- Two of these close round the upper part of a robot's arm, one in front and one behind. One design should serve both places and both arms.
- Datum: where the shoulder's two axes cross, with the arm hanging.
- Inside, a barrel 65 mm across and 63 mm wide, front to back, turns 125° about the fore-and-aft axis.
- A neck joins the barrel to the torso, 52 mm high and no wider than the barrel. Seen from the shell, it swings from 5° below level on the inboard side, over the top, to 30° past upright.
- Metal cheeks stand before and behind the barrel, with outer faces at 54.5 mm. They are 45 mm across and round on top, and narrow to 39 mm at 60 mm below the datum, where they step inward. Each has two M2.5 threads in its outer face, 8 mm to either side of the datum and 2 mm above it.
- 132 mm below, a plate 68 mm wide has M2.5 threads in both edges, 6 mm before and behind the middle.
- In front, the drive's bearing is 60 mm across out to 40.5 mm; its screw heads reach 59.5 mm across at 43.5 mm.
- The torso's side is 43 mm inboard at shoulder height.
- Light knocks only. 200 a year.

With 200 a year and no hard mould, a thin double-curved shell is printed in resin, sanded and painted. The wall is 2 mm. At the shoulder the shell is 35.5 mm to either side, which keeps it off the torso.

The halves meet on the middle plane. Turned half round, the front one becomes the rear one, so the room for the drive's bearing is cut into both.

A slot 64 mm wide leaves the barrel 0.5 mm on each side, and its floor is 4.5 mm below the barrel. The cheeks have recesses with 0.3 mm of play.

Round the bearing the hollow is 61 mm across, then tapers to 60.2 mm over the screw heads. There the wall thins to about 0.85 mm. It is the weak spot, accepted to keep the shoulder slim.

Four M2.5 screws hold each half. Bosses reach in to the metal, and the heads sink into counterbores with 1.5 mm of resin beneath.

CAD program (CadQuery, mm):

```python
"""Shoulder shell."""

import math
from itertools import accumulate
import cadquery as cq


def sin(angle):
    return math.sin(math.radians(angle))


def cos(angle):
    return math.cos(math.radians(angle))


ARM_TWIST = 145
PRINTED = 2  # wall of printed shells
SEAM = 0.1  # each half stops so far short of the middle plane
SHOULDER = ((-143.5, 38, -48, 48, 3), (-95, 39, -55, 55, 3.1), (-40, 37.5, -60, 60, 3.3), (0, 35.5, -60.5, 60.5, 3.3), (12, 33.5, -59.5, 59.5, 3.3), (23, 27, -56.5, 56.5, 3.2),
            (31, 16.5, -50.5, 50.5, 3), (34.5, 4, -43.5, 43.5, 2.6))

BEARING = 8  # thickness of the output bearing
CUP = 6  # length of the cup, and of the link's ring round it
ROLL_RELIEF = ((61, 41.2), (60.2, 43.9))  # diameter and y of the shell's room round the roll drive's bearing, and round its screws' heads
FORK_GAP = 32
SHOULDER_NOTCH = 37
ROLL_CHEEK = 54.5
CHEEK_R = 22.5
CHEEK_STEP = (-60, -48)
TWIST_Z = 2 - ARM_TWIST  # the twist drive's output face
TWIST_PLATE = (TWIST_Z + BEARING, TWIST_Z + BEARING + CUP)
TWIST_PLATE_X = 34
SHELL_SCREW, SHELL_SEAT, SHELL_PAIR = 2.5, 1.5, 6  # thread; thickness under the head; distance from the seam
CHEEK_FIXINGS = ((8, 2), (-8, 2))
CLEAR = {2: 2.4, 2.5: 2.9, 3: 3.4, 4: 4.5, 5: 5.5, 6: 6.6, 8: 9, 10: 11}
CAP = {2: 3.8, 2.5: 4.5, 3: 5.5, 4: 7, 5: 8.5, 6: 10, 8: 13, 10: 16}  # heads of ISO 4762
FAR = 600  # beyond any piece


def row_at(rows, share):
    """The row at a share of the way along a body, on curves that pass through the given rows and never overshoot them."""
    steps = [math.hypot(b[0] - a[0], max(abs(v - u) for u, v in zip(a[1:4], b[1:4]))) for a, b in zip(rows, rows[1:])]
    rates = [[(v - u) / h for u, v in zip(a, b)] for a, b, h in zip(rows, rows[1:], steps)]
    slopes = [rates[0], *([2 * p * q / (p + q) if p * q > 0 else 0 for p, q in zip(a, b)] for a, b in zip(rates, rates[1:])), rates[-1]]
    starts = [0, *accumulate(steps)]
    k = max(i for i in range(len(steps)) if i == 0 or starts[i] <= share * starts[-1])
    t, h = (share * starts[-1] - starts[k]) / steps[k], steps[k]
    return [(1 + 2 * t) * (1 - t) ** 2 * a + t * (1 - t) ** 2 * h * p + t * t * (3 - 2 * t) * b + t * t * (t - 1) * h * q
            for a, b, p, q in zip(rows[k], rows[k + 1], slopes[k], slopes[k + 1])]


def skin_point(rows, share, angle):
    """A point of a lofted body."""
    z, half, front, back, full = row_at(rows, share)
    reach = (abs(cos(angle)) ** full + abs(sin(angle)) ** full) ** (-1 / full)
    y = (back if sin(angle) > 0 else -front) * reach * sin(angle)
    return cq.Vector(half * reach * cos(angle), y, z)


def lofted(rows, count=10):
    """A smooth solid through the rows."""
    around_count, sections = 24, []
    for k in range(count):
        points = [skin_point(rows, k / (count - 1), 90 + 360 * (i + 0.5) / around_count) for i in range(around_count)]
        edge = cq.Edge.makeSpline(points, periodic=True, parameters=list(range(around_count + 1)))
        sections.append(cq.Wire.assembleEdges([edge]))
    return cq.Workplane(obj=cq.Solid.makeLoft(sections))


def room(rows, wall, low=-1, high=-1):
    """Rows of the hollow in a printed shell. Each end moves in by low or high; less than 0 leaves it open."""
    z0, z1 = rows[0][0], rows[-1][0]
    most = [max(abs(r[i]) for r in rows) for i in (1, 2, 3)]
    domed = max(low, high) > 0
    return tuple((z0 + low + (r[0] - z0) * (z1 - high - z0 - low) / (z1 - z0),
                  *(v * (1 - wall / m) if domed and r[0] > 0 else v - math.copysign(wall, v) for v, m in zip(r[1:4], most)), r[4]) for r in rows)


def at_fixings(d, start, end):
    """Cylinders where the screws of the half shell meet metal, between two distances outward from it."""
    plate = (
        cq.Workplane("YZ", origin=(TWIST_PLATE_X + start, -SHELL_PAIR, sum(TWIST_PLATE) / 2))
        .circle(d / 2)
        .extrude(end - start)
    )
    cheek = (
        cq.Workplane("XZ", origin=(0, -ROLL_CHEEK - start, 0))
        .pushPoints(CHEEK_FIXINGS)
        .circle(d / 2)
        .extrude(end - start)
    )
    return plate.union(plate.mirror("YZ")).union(cheek)


# The front half of a lofted cover, with its screw bosses
bosses = at_fixings(8.5, 0, 15).intersect(lofted(room(SHOULDER, PRINTED / 3, -0.5, -0.5), count=14))
front = cq.Workplane("XY").box(2 * FAR, FAR, 2 * FAR, centered=(True, False, False)).translate((0, -SEAM - FAR, SHOULDER[0][0]))
shell = (
    lofted(SHOULDER, count=14)
    .cut(lofted(room(SHOULDER, PRINTED, high=PRINTED), count=14))
    .union(bosses)
    .intersect(front)
    .cut(at_fixings(CLEAR[SHELL_SCREW], 0, SHELL_SEAT + 15))
    .cut(at_fixings(CAP[SHELL_SCREW] + 1, SHELL_SEAT, SHELL_SEAT + 15))
)

# Notch for the fork
notch = (
    cq.Workplane("XY")
    .box(2 * FAR, 2 * FORK_GAP, FAR, centered=(True, True, False))
    .edges("|X and <Z")
    .fillet(8)
    .translate((0, 0, -SHOULDER_NOTCH))
)

# Room round the roll drive
(ring, ring_y), (heads, heads_y) = ROLL_RELIEF
relief = (
    cq.Workplane("XY")
    .polyline([(0, 0), (ring / 2, 0), (ring / 2, -ring_y), (heads / 2, -heads_y), (0, -heads_y)])
    .close()
    .revolve(360, (0, 0, 0), (0, 1, 0))
)

# Room for the roll cheek: round at the top, narrowing towards the twist plate
gap = 0.3
r0, r1 = CHEEK_R + gap, 16 + gap
lean = math.degrees(math.asin((r0 - r1) / -TWIST_PLATE[1]))
low = CHEEK_STEP[0] - gap
half_width = (r0 + low * sin(lean)) / cos(lean)
cheek = (
    cq.Workplane("XZ")
    .moveTo(-half_width, low)
    .lineTo(half_width, low)
    .lineTo(r0 * cos(lean), -r0 * sin(lean))
    .threePointArc((0, r0), (-r0 * cos(lean), -r0 * sin(lean)))
    .close()
    .extrude(ROLL_CHEEK)
)

result = shell.cut(notch).cut(relief).cut(cheek)
```
